A drag chain with cables and water tubes ends on a router's moving head. This bracket carries that end.

Datum: the middle of the head's rear face, level with the chain's underside.
- The rear face is 57 wide, with two M4 threads at ±10, 14 up.
- The chain's end piece is 32 wide, its centreline 73.5 behind the face. It reaches from 30 to 68 left, with M4 screws from above at 49 and 61.
- From there the chain runs off to the right and bends down. Nothing may lie under it there.
- The bundle is tied down with one more M4 screw at 92 left, on the same line.
- A fixed cover lies 9.5 below, close behind the head.
- Load about 10 N, with the jerk of reversing. 800 a year.

The chain sits behind and to the left of its support, so the bracket is a cranked arm with one upturned leg. I laser it from 3 mm 5052-H32, bend it once at a 3 mm inside radius, then tumble and anodise it.

The leg is 52 wide and 26 high, and two screws hold it. Across its screw holes, 10 N x 73.5 mm on 43 x 3² / 6 = 64 mm³ gives about 11 MPa.

The arm lies under the chain's end piece only from 40 mm left outward, and is cut away to the right, where the chain comes down. It runs on to 100 mm left for the tie. Beside the leg, the outline starts 14 mm behind the face, so the bend is no wider than the leg.

Three self-clinching M4 nuts go in from below, so the chain and tie are screwed from above with one tool. The arm's underside stays 6.5 mm over the cover.

The model, in CadQuery:

```python
"""X chain bracket. The origin is on the arm's underside, 3 below the datum; x points right, y to the rear, z up."""

import cadquery as cq

CLEARANCE = {3: 3.4, 4: 4.5, 5: 5.5, 6: 6.6, 8: 9.0}
CLINCH = {3: (4.2, 6.3, 1.5), 4: (5.4, 7.9, 2)}  # self-clinching nuts: shank, body, height
HEAD_X = 15
Z_Y = 314
MOUNT_W = 57
CHAIN_END_HOLES = (19, 31)
X_CHAIN_START, X_CHAIN_END = (-47, 416), 32  # start: the fixed pin; end: the moving pin, along x
BRACKET_T, BRACKET_R, BRACKET_LEG, BRACKET_SCREW = 3, 3, 26, 17
X_BRACKET_W, X_BRACKET_PITCH = 52, 20
X_BRACKET_ARM = [(X_BRACKET_W / 2, 14), (X_BRACKET_W / 2, 30), (0, 55), (-40, 55), (-40, 90), (-100, 90), (-100, 57), (-87, 57), (-44, 14), (-X_BRACKET_W / 2, 14)]  # clear of the chain's bend
TIE_BRACKET_X = -77

X_BRACKET_Y = Z_Y + MOUNT_W / 2
X_BRACKET_NUTS = [(x - HEAD_X, X_CHAIN_START[1] - X_BRACKET_Y) for x in (*[X_CHAIN_START[0] + X_CHAIN_END - u for u in CHAIN_END_HOLES], TIE_BRACKET_X)]


def angle_section(leg_u, leg_v, radius, thickness):
    """A sheet bent once, with the outside of the corner at the origin."""
    bend = radius + thickness
    return (
        cq.Workplane("YZ")
        .moveTo(bend, 0)
        .lineTo(leg_u, 0)
        .lineTo(leg_u, thickness)
        .lineTo(bend, thickness)
        .tangentArcPoint((thickness, bend), relative=False)
        .lineTo(thickness, leg_v)
        .lineTo(0, leg_v)
        .lineTo(0, bend)
        .tangentArcPoint((bend, 0), relative=False)
        .close()
    )


arm = cq.Workplane("XY").polyline(X_BRACKET_ARM).close().extrude(BRACKET_T)

screws = (
    cq.Workplane("XZ", origin=(0, 0, BRACKET_SCREW))
    .rarray(X_BRACKET_PITCH, 1, 2, 1)
    .circle(CLEARANCE[4] / 2)
    .extrude(-BRACKET_T)
)

nuts = (
    cq.Workplane("XY")
    .pushPoints(X_BRACKET_NUTS)
    .circle(CLINCH[4][0] / 2)
    .extrude(BRACKET_T)
)

bracket = (
    angle_section(X_BRACKET_ARM[0][1], BRACKET_LEG, BRACKET_R, BRACKET_T)
    .extrude(X_BRACKET_W / 2, both=True)
    .union(arm)
    .cut(screws)
    .cut(nuts)
)

result = bracket
```
